In a walking toy's gear train, this wheel passes the drive from the middle crank gear to the front one, so that both turn the same way. There is one on each side, 200,000 a year.

- Both crank gears are acetal, with 24 teeth of module 0.4 and 20° pressure angle. They stand 14.2 mm apart, each 7.6 mm from this wheel's axle.
- The axle is fixed steel, 1.5 mm across. It stands in a boss of 1.7 mm radius; take the boss's top as datum.
- The crank gears' teeth span 0.05 to 1.45 mm above it. A fixed plate lies over the wheel at 2.05 mm, and the axle ends in a hole in it, 2.3 mm across.
- Speed up to 2,570 rpm, greased. Tooth force up to 2.1 N if the front leg jams.

Centres of 7.6 mm with 24 teeth of module 0.4 call for 14 teeth: 0.4 × (24 + 14)/2. The wheel is moulded in nylon, an unlike partner for the acetal gears, which keeps wear and noise down.

Its teeth are 1.4 mm wide, matching the crank gears. A plain collar of 1.9 mm radius carries on upward by 0.5 mm and ends 0.1 mm below the plate. It stops the wheel from climbing out of mesh and lengthens the bore to 1.9 mm.

The bore is 1.57 mm. That is enough to run freely on the axle and small enough to hold the mesh. In a jam the two tooth forces add to at most 4.4 N on the axle, or 4.4/(1.5 × 1.9) = 1.5 MPa in the bore.

The part in CadQuery (millimetres):

```python
"""Idler. z = 0 lies 2.25 mm above the top of the axle's boss."""

from math import acos, cos, degrees, pi, radians, sin, tan
import cadquery as cq

GAP = 0.1  # running gap between faces
GEAR_PLAY = 0.07  # play of a moulded bore on a steel pin, where it sets a gear's mesh
MODULE, PRESSURE_ANGLE, BACKLASH = 0.4, 20, 0.08
IDLER_TEETH = 14
FACE = 1.4  # width of the teeth
SPUR_W = -2.2
AXLE_D = 1.5
AXLE_BORE = AXLE_D + GEAR_PLAY
PLATE_W = -0.2


def polar(r, angle):
    return r * cos(radians(angle)), r * sin(radians(angle))


def bore(d, z, lead=0.15):
    """A hole between two z, with a lead-in at the first."""
    way = 1 if z[1] > z[0] else -1
    return (
        cq.Workplane("XZ")
        .polyline([(0, z[0]), (d / 2 + lead, z[0]), (d / 2, z[0] + way * lead), (d / 2, z[1]), (0, z[1])])
        .close()
        .revolve(360, (0, 0, 0), (0, 1, 0))
    )


def toothed(module, teeth, z):
    """An involute gear between two z, with a tooth on +x."""
    pitch, pressure = module * teeth / 2, radians(PRESSURE_ANGLE)
    base, root, tip = pitch * cos(pressure), pitch - module * 1.25, pitch + module
    thickness = module * pi / 2 - BACKLASH / 2

    def half(r):
        roll = acos(min(1, base / r))
        return degrees(thickness / (2 * pitch) + tan(pressure) - pressure - tan(roll) + roll)

    start = base if base > root + 0.05 else root
    outline = cq.Workplane("XY", origin=(0, 0, z[0]))
    for k in range(teeth):
        rising, falling = (
            [polar(r, 360 * k / teeth + s * half(r)) for r in (root, start, (start + tip) / 2, tip)] for s in (-1, 1)
        )
        outline = outline.lineTo(*rising[0]) if k else outline.moveTo(*rising[0])
        if start > root:
            outline = outline.lineTo(*rising[1])
        outline = outline.threePointArc(rising[2], rising[3]).lineTo(*falling[3]).threePointArc(falling[2], falling[1])
        if start > root:
            outline = outline.lineTo(*falling[0])
    return outline.close().extrude(z[1] - z[0])


boss = cq.Workplane("XY", origin=(0, 0, SPUR_W + FACE)).circle(1.9).extrude(PLATE_W - GAP - SPUR_W - FACE)

result = (
    toothed(MODULE, IDLER_TEETH, (SPUR_W, SPUR_W + FACE))
    .union(boss)
    .cut(bore(AXLE_BORE, (SPUR_W, PLATE_W)))
)
```
